Design the label that insulates and tidies the top of a battery cell, 130 x 36 mm with 2 mm corner radii, and covers the edge of a side film that is turned 3 mm onto it. Measured from the centre, it must leave free two terminal feet 26.5 mm across at x = ±35 mm, a vent cover 14 mm across at the centre that gas has to blow off, a code 11 mm square at (55.5, 2) and polarity marks 3 mm across at (±60, 13), while a flush fill cap at x = -58 mm is to be hidden. It lives indoors at 0 to 45 °C, must not feed a fire, and is wanted a million times a year.

A flat outline with holes is a die-cutting job, from adhesive-backed sheet. I choose flame-retardant polycarbonate, 0.3 mm thick, because hot gas may leave right beside it.

The patch has the full outline of the top, so it laps the turned film by 3 mm on every side and holds its edge down. The holes for the terminal feet and the vent cover are 0.2 mm larger all round, 26.9 and 14.4 mm across. The vent cover can then lift without tearing the patch.

Code and marks show through windows of 11.5 mm square and 3.5 mm round. The fill cap gets no window.

The narrowest strip is 1.3 mm, between the right terminal's hole and the code window. The patch should therefore stay on its liner until it is applied.

The model, in FreeCAD:

```python
"""Top patch."""

import FreeCAD as App
import Part
from FreeCAD import Vector

WIDTH = 130
THICK = 36
CORNER = 2
PATCH_T, PATCH_GAP = 0.3, 0.2
CODE, CODE_R, CODE_AT = 11.5, 0.5, (55.5, 2)
MARK_D, MARKS = 3.5, [(-60, 13), (60, 13)]
PITCH = 70
COVER_D = 14
RING_FOOT_D = 26.5
POSTS = [(-PITCH / 2, 0), (PITCH / 2, 0)]  # negative, positive


def rounded_plate(width, height, radius, x=0, y=0):
    plate = Part.makeBox(width, height, PATCH_T, Vector(x - width / 2, y - height / 2, 0))
    corners = [e for e in plate.Edges if e.BoundBox.ZLength > PATCH_T / 2]
    return plate.makeFillet(radius, corners)


def disc(radius, x=0, y=0):
    return Part.makeCylinder(radius, PATCH_T, Vector(x, y, 0))


patch = rounded_plate(WIDTH, THICK, CORNER)
patch = patch.cut(disc(COVER_D / 2 + PATCH_GAP))
for x, y in POSTS:
    patch = patch.cut(disc(RING_FOOT_D / 2 + PATCH_GAP, x, y))
patch = patch.cut(rounded_plate(CODE, CODE, CODE_R, *CODE_AT))  # window for the cell's code
for x, y in MARKS:  # windows for the polarity marks
    patch = patch.cut(disc(MARK_D / 2, x, y))

result = patch
Part.show(result)
```
